A light belt of polycarbonate runs round a delivery robot's body in two halves. They meet at the front, in the middle, between two drawer fronts. We want a dark badge there that covers the joint and holds the belt's ends.

The datum is the front face of a steel shelf flange behind the belt, at the belt's mid-height. The flange has two 4.2 mm holes, 24 mm left and right; screws come from behind. The belt is 3 mm thick, and its outer face is 17 mm ahead of the datum, very slightly curved. Its ends leave an oval opening 86.6 mm wide and about 40.6 mm high. Around this, the belt widens to a field 120 x 49.5 mm. The drawer fronts pass just outside that field, so nothing may stick out beyond it.

Guests touch it and staff wipe it. 2,000 a year.

Since the belt's ends are to be fixed to this piece, it should grow with heat as they do. That makes it polycarbonate too, in a dark colour, and moulded, because face, flange and bosses then come in one shot.

The face is an oval about 86 x 40 mm, with 0.3 mm of air to the belt all round, and it sits 0.3 mm below the belt's surface. It is 2.7 mm thick.

Behind it a flange, 2 mm thick, spreads to 118 x 47.5 mm. The belt's ends lie on it and are taped down, and it stays 1 mm inside the field's edge, clear of the drawers.

Two cored bosses, 7.5 mm across, run back to the shelf flange. They set the distance and take 3.5 mm thread-forming screws from behind, so no fastener shows. The mould opens forward, and the gate's mark falls on the hidden flange.

The bosses themselves mustn't show either. Their walls are about 2.6 mm thick where they meet the 2.7 mm face, far over the usual 60%, and with plain roots the dark face would sink in front of them. So each boss has a groove round its root, 1.5 mm wide and 0.7 mm deep, and its core runs 0.7 mm into the face; that leaves 2 mm of face there. The largest circle that fits into the root's section is then 2.9 mm across, the same as for a 60% wall on the full face; with a plain root it would be 3.3 mm.

The model, in CadQuery:

```python
"""Oval. The origin is on the floor in the robot's middle, and the front is towards -y; the brief's datum lies at x = 0, y = -172, z = 649."""

import math
import cadquery as cq

WALL = 3
DRAFT = 0.6
BELT_Z, BELT_H = 649, 30
BELT_LOW, BELT_HIGH = BELT_Z - BELT_H / 2, BELT_Z + BELT_H / 2
WAIST = (184, -190, 178)  # half width, front, back
CROWN_R = 1200
BUCKLE_X = 60
SHELF_FRONT = -172
PILOT = 2.8
BOSS_D = 7.5
BOSS_LENGTH = 30
ROOT_RELIEF = (10.7, 0.7)  # across, and into the face, which would sink in front of plain roots
OVAL_BOSSES = [(24, BELT_Z), (-24, BELT_Z)]


def belt_skin(inset=0):
    """The round that carries the belt's crowned front."""
    return (
        cq.Workplane("XY", origin=(0, WAIST[1] + CROWN_R, 585))
        .circle(CROWN_R - 1 - inset)
        .extrude(130)
    )


def along_y(points, inset=0):
    """The outline through (x, z) corners, shrunk by inset and drawn out from y = -50 to -300."""
    outline = cq.Workplane("XZ", origin=(0, -50, 0)).polyline(points).close()
    if inset:
        outline = outline.offset2D(-inset)
    return outline.extrude(250)


def buckle(inset=0):
    points = [
        (0, BELT_LOW - 11),
        (BUCKLE_X, BELT_LOW),
        (BUCKLE_X, BELT_HIGH),
        (0, BELT_HIGH + 11),
        (-BUCKLE_X, BELT_HIGH),
        (-BUCKLE_X, BELT_LOW),
    ]
    return along_y(points, inset).edges("|Y").edges("<Z or >Z").fillet(75 - inset)


def oval(inset=0):
    points = [
        (0, BELT_Z - 22.5),
        (43, BELT_Z - 10),
        (43, BELT_Z + 10),
        (0, BELT_Z + 22.5),
        (-43, BELT_Z + 10),
        (-43, BELT_Z - 10),
    ]
    return (
        along_y(points, inset)
        .edges("|Y").edges("<X or >X").fillet(8 - inset)
        .edges("|Y").edges("<Z or >Z").fillet(60 - inset)
    )


def cones(y, way, d, draft=DRAFT):
    """A drafted round at each boss, d across at y, that runs along way (1 or -1) in y."""
    end = d / 2 + BOSS_LENGTH * math.tan(math.radians(draft))
    return cq.Workplane(obj=cq.Compound.makeCompound([
        cq.Solid.makeCone(d / 2, end, BOSS_LENGTH, cq.Vector(x, y, z), cq.Vector(0, way, 0))
        for x, z in OVAL_BOSSES
    ]))


face = oval().intersect(belt_skin(0.3)).cut(belt_skin(WALL + 0.5))

# the belt's ends are taped to this flange
flange = buckle(1).intersect(belt_skin(WALL)).cut(belt_skin(WALL + 2))

# the bosses fill this but for a groove and their cores
relief = cones(WAIST[1], 1, ROOT_RELIEF[0]).intersect(belt_skin(WALL - ROOT_RELIEF[1]))

# drafted, cored bosses that grow from their seats
bosses = (
    cones(SHELF_FRONT, -1, BOSS_D)
    .cut(cones(SHELF_FRONT, -1, PILOT, -DRAFT))
    .intersect(belt_skin(WALL / 2))
)

result = (
    face.union(flange)
    .cut(oval(2).intersect(belt_skin(WALL)))
    .cut(relief)
    .union(bosses)
)
```
